Each toy box has two of these walls, left and right, so plan for 40,000 a year. They keep a 46 mm ball out of the corners beside the exit doorway.

Datum: the doorway's jamb at floor level, on the doorway panel's inner face. The wall's ball-side face starts there and runs to the back wall, 119 mm behind and parallel to the panel, leaning outward by 4° in plan. The roof's underside is 83 mm up. The box's side wall is 34 mm outward of the jamb. In the floor is a groove 5.2 mm wide, 5.5 mm deep and 101 mm long with round ends. It follows the same 4° line, centred 2.5 mm outward of the ball-side face and midway along the wall.

No ball may hop over or come to rest on it. A child's finger may push it outward with 90 N. A ramp closes on its foot; all seams get glued for wiping.

Full height is the simplest way to leave no ledge, so the guide is 83 mm high and meets the roof. I rout it from 6 mm birch plywood and varnish it. Held at floor and roof, with 60 mm of its length sharing the push, it sees 90 × 83/4 / (60 × 6²/6) = 5 MPa, which is low for this plywood.

I cut the ends square, not at 4°. With the tongue in the middle, one shape then fits both sides of the box when turned round. The price is a 0.4 mm vee at the ends, which glue fills. At 118.7 mm long, the tilted piece drops in with just under 0.2 mm to spare.

The tongue is 5 mm thick, 5 mm deep and 90 mm long. It is flush with the ball-side face and has 3 mm cutter radii at its roots. Shoulders of 14 mm at each end cover the groove's round ends.

CAD program (CadQuery, mm):

```python
"""Ball guide. One wall of the chute, with its inner face on x = 0 and a stopped tongue into the base.

The origin is at floor level midway along the wall, not at the doorway's jamb; x points outward, y along the wall.
"""

import cadquery as cq

THIN = 6
EASE_R = 1
TONGUE_T, TONGUE_L = 5, 5  # rebated to this thickness, so that the fit is the same on any sheet
SHOULDER_R = 3  # root of a stopped tongue
WALL_H = 83
GUIDE_L, GUIDE_TONGUE = 118.7, 90
FROM_EDGE = (True, False, False)

outline = (
    cq.Workplane("YZ")
    .box(GUIDE_L, WALL_H, TONGUE_T, centered=FROM_EDGE)
    .union(cq.Workplane("YZ").rect(GUIDE_TONGUE, 2 * TONGUE_L).extrude(TONGUE_T))
    .edges("|X")
    .edges(
        cq.selectors.BoxSelector(
            (0, -GUIDE_TONGUE / 2 - 1, -1), (TONGUE_T, GUIDE_TONGUE / 2 + 1, 1)
        )
    )
    .fillet(SHOULDER_R)
)

guide = (
    cq.Workplane("YZ")
    .box(GUIDE_L, WALL_H, THIN, centered=FROM_EDGE)
    .union(outline)
    .edges("<Z")
    .edges(">X")
    .fillet(EASE_R)
)

result = guide
```
